Two upper links of a rover's bogie meet at one anchor above the pivot fork. Design that anchor; 3 are needed a year.

Take the centre of the fork's flat top as datum, x along the links. The top measures 66 in x by 64 across. It has a bored seat in the middle, 28 mm in diameter and 3.5 deep, and four M4 threads, 7.5 deep, at x ±20, y ±14.

The link pins lie across, at x ±12 and 31 above the top. Each runs in a bush of 8 mm outside diameter, 5 long, pressed into your part. The links end in forks with a 5.2 mm slot that reaches 18 mm past the pin, and they swing ±25°.

Each link pulls or pushes with up to 2.1 kN, and both can act the same way. The rover works outdoors in dust.

With both links pulling together the lug takes 4.2 kN, 31 mm above its seat. I mill it in one piece from 6061-T6: an upright blade on a 52 x 40 x 6 base.

The blade is 5 mm thick, which leaves 0.1 mm on each side in the links' slots and matches the bushes. It is 41 mm wide. At its root, 25 mm below the pins, the stress is 4,200 x 25 / (5 x 41² / 6) = 75 MPa. Its upper corners are rounded to 8.5 mm about the pins, so the links swing freely.

A 27.96 mm spigot, 3 long, drops into the fork's bored seat and takes the pull sideways. The four M4 screws in their clearance holes then only hold the base down against tipping: about 4,200 x 31 / 46 / 2 = 1.4 kN in each of the far pair.

The part in CadQuery (millimetres):

```python
"""Link lug."""

import cadquery as cq

LINK_RISE = 93                     # link pins above the fork's pivot axis; the fork's flat top lies BRIDGE_TOP above it
LINK_SHIFT = 12                    # each link pin from the middle, along x
CLEAR = {3: 3.4, 4: 4.5, 5: 5.5, 6: 6.6, 8: 9}
LEAD_IN = 0.5
SLIP = 0.04
LUG_T = 5
LUG_R = 8.5
LINK_BUSH_D = 8
BRIDGE_TOP = 62
LUG_BASE_T = 6
LUG_SPIGOT_D, LUG_SPIGOT_L = 28, 3                                         # takes the links' pull from the lug into the fork
BOTH = (-1, 1)

LUG_SCREWS = [(i * 20, j * 14) for i in BOTH for j in BOTH]


def make_link_lug():
    rise, half = LINK_RISE - BRIDGE_TOP, LINK_SHIFT + LUG_R
    base = (
        cq.Workplane("XY")
        .box(52, 40, LUG_BASE_T, centered=(True, True, False))
        .edges("|Z").fillet(4)
        .faces(">Z").workplane(origin=(0, 0, 0))
        .pushPoints(LUG_SCREWS).hole(CLEAR[4])
        .faces("<Z").workplane(origin=(0, 0, 0))
        .circle((LUG_SPIGOT_D - SLIP) / 2).extrude(LUG_SPIGOT_L)
        .faces("<Z").edges().chamfer(LEAD_IN)
    )
    lug = (
        cq.Workplane("XY")
        .box(2 * half, LUG_T, rise + LUG_R, centered=(True, True, False))
        .edges("|Y and >Z").fillet(LUG_R)
        .faces(">Y").workplane(origin=(0, 0, rise))
        .pushPoints([(i * LINK_SHIFT, 0) for i in BOTH]).hole(LINK_BUSH_D)
    )
    return base.union(lug)


result = make_link_lug()
```
